Wanted: the joint between a drone's upright leg and its ground skid.

Take the skid's axis as datum. The skid is a 12.7 mm aluminium tube running fore and aft, pushed in lengthwise through two of these joints. The leg is a 9.53 mm tube with a 2.1 mm wall; it comes straight down and ends 7.4 mm above the skid's axis. A soft sleeve elsewhere on the skid hangs 7.4 mm below the axis. Your piece should reach the ground first, so that it takes the wear and not the tubes.

A hard landing sends 150 N down the leg. Expect gravel, wet grass and sun. Four go on each aircraft, 600 a year.

Two crossing sockets with thin walls are awkward to machine and simple to print, so this is PA12 nylon from the powder bed, which is also tough enough to stand on.

The barrel is 28 mm long and 15.2 mm across. Its bore leaves 0.1 mm of glue all round the skid, and its wall of 1.15 mm is the shoe. It hangs 7.6 mm below the skid's axis, 0.2 mm lower than the sleeve, so it touches down first.

The neck is 12.4 mm across and rises 23 mm above the axis. It holds 15.6 mm of the leg, with 0.1 mm for glue, and a small countersink leads the tube in. Just under 1 mm of nylon remains between the leg's end and the skid. There 150 N on the tube's 49 mm² of metal presses with 3 MPa, and the skid backs it up.

The part in FreeCAD (millimetres):

```python
"""Skid tee."""

import math

import FreeCAD as App
import Part
from FreeCAD import Vector

BOND = 0.1
SKID_Z = 7.6
SKID_D = 12.7
HOOP_D = 9.525
HOOP_FOOT_Z = 15
TEE_L, TEE_H, TEE_NECK_D = 28, 23, 12.4

end = Vector(0, -TEE_L / 2, 0)
along = Vector(0, 1, 0)
top = Vector(0, 0, TEE_H)
down = Vector(0, 0, -1)

tee = Part.makeCylinder(SKID_Z, TEE_L, end, along)
tee = tee.fuse(Part.makeCylinder(TEE_NECK_D / 2, TEE_H)).removeSplitter()
tee = tee.cut(Part.makeCylinder(SKID_D / 2 + BOND, TEE_L, end, along))

# Blind hoop socket with an 82 degree countersink
sink_r = HOOP_D / 2 + 0.4
sink_h = sink_r / math.tan(math.radians(82 / 2))
tee = tee.cut(Part.makeCylinder(HOOP_D / 2 + BOND, TEE_H + SKID_Z - HOOP_FOOT_Z, top, down))
tee = tee.cut(Part.makeCone(sink_r, 0, sink_h, top, down))

result = tee.removeSplitter()
Part.show(result)
```
